The knee of a small walking character joins two parallelogram stages, one above and one below. From its centre, 4 mm steel pins run across at 21 mm in front and behind, 10 mm above and below. The links on them are 10 mm thick, with slots 17.5 mm wide whose floors lie 9 mm from the pins. They swing 20 degrees each way and must be stopped at 22.

The lower stage's drive rod pulls on a shoulder screw, 4 mm in diameter and 25 mm long, fixed 9.5 mm behind the centre and level with the lower pins. It pulls 11.5 mm to one side of the centre, with up to about 240 N when the servo stalls at a stop. The character is used indoors, and four knees are needed a year.

The main forces lie in the side view, so I print this PETG block on its side, where they run along the layers. It is 17 mm wide, 0.25 mm clear of each slot wall.

Four bores are reamed to 4.05 mm so the pins turn freely. The rod's screw seat is reamed to 3.97 mm, so its shoulder presses in and can't rock. The 240 N act off to one side, and the lead-ins leave 16 mm of bore to bear them, so it sees at most 240 / (4 x 16) x (1 + 6 x 11.5 / 16) = 20 MPa.

Between the front and rear pins, top and bottom rise to lands 6.5 mm beyond the pin axes. The corner of a front link's slot floor comes down to 9 cos 22° − 5 sin 22° = 6.5 mm, so it lands there at 22 degrees. The rest of top and bottom lies 5.5 mm beyond the pins, which leaves about 3.5 mm of wall over each pin's bore. The back, and the front below the nose, lie 5 mm from the pins, which leaves about 3 mm. A rounded nose, 21 mm high, finishes the front.

The model, in OpenSCAD:

```openscad
// Knee connector.

$fn = 96;

LINK_T = 10;
TONGUE_W = 17;
PIN_SPAN = 42; // front pin to rear pin
KNEE_PINS = 20;
PRESS_BORE = 3.97; // reamed
RUN_BORE = 4.05; // reamed
PIN_WALL = 5.5; // connector beyond its pins
STOP_WALL = 6.5; // lands between the links; a slot's floor meets them at 22 degrees, 6 short of the crank's dead centre
STOP_RAMP = 1;
STOP_ROOT = 5; // the lands' ramps run on into the block, in ramp lengths
NOSE_OUT = 7; // of the knee
NOSE_TOP = 15;
NOSE_H = 21;
NOSE_R = 1.5;
SERVO_Y = 15.5;
CRANK = 15;
EDGE = 0.5;
FRONT_Y = -PIN_SPAN / 2;
REAR_Y = PIN_SPAN / 2;
ROD_Y = FRONT_Y + SERVO_Y + CRANK;
SIDES = [-1, 1];
KNEE_ANCHOR = [ROD_Y, -KNEE_PINS / 2];
KNEE_BORES = [for (y = [FRONT_Y, REAR_Y], end = SIDES) [y, end * KNEE_PINS / 2]];

y = REAR_Y + LINK_T / 2;
z = KNEE_PINS / 2 + PIN_WALL;
nose = FRONT_Y - LINK_T / 2 - NOSE_OUT;
eps = 0.01;

// A reamed bore along x, with a lead-in at both mouths.
module pin_bore(diameter, width) {
    r = diameter / 2;
    half = width / 2;
    rotate([0, 90, 0])
        rotate_extrude()
            polygon([
                [0, -half - eps], [r + EDGE + eps, -half - eps], [r, EDGE - half],
                [r, half - EDGE], [r + EDGE + eps, half + eps], [0, half + eps]
            ]);
}

// A convex side outline across the tongue's width, chamfered around both faces.
module slab() {
    rotate([90, 0, 90])
        hull() {
            linear_extrude(TONGUE_W - 2 * EDGE, center = true) children();
            linear_extrude(TONGUE_W, center = true) offset(delta = -EDGE) children();
        }
}

// The end stops between the links, above and below the pins.
module lands() {
    top = KNEE_PINS / 2 + STOP_WALL;
    flat_y = REAR_Y - PIN_WALL - STOP_RAMP;
    root_y = flat_y + STOP_ROOT * STOP_RAMP;
    root_z = top - STOP_ROOT * (STOP_WALL - PIN_WALL);
    polygon([
        [-flat_y, -top], [flat_y, -top], [root_y, -root_z], [root_y, root_z],
        [flat_y, top], [-flat_y, top], [-root_y, root_z], [-root_y, -root_z]
    ]);
}

// The nose, with the corners of its tip rounded, running back through the block.
module nose_side() {
    low = NOSE_TOP - NOSE_H;
    hull() {
        offset(r = NOSE_R) offset(delta = -NOSE_R)
            polygon([[nose, low], [y, low], [y, z], [-y, z], [nose, NOSE_TOP]]);
        polygon([[-y, low], [y, low], [y, z], [-y, z]]);
    }
}

difference() {
    union() {
        slab() square([2 * y, 2 * z], center = true);
        slab() lands();
        slab() nose_side();
    }
    for (p = KNEE_BORES)
        translate([0, p[0], p[1]]) pin_bore(RUN_BORE, TONGUE_W);
    // the seat of a rod's shoulder screw
    translate([0, KNEE_ANCHOR[0], KNEE_ANCHOR[1]]) pin_bore(PRESS_BORE, TONGUE_W);
}
```
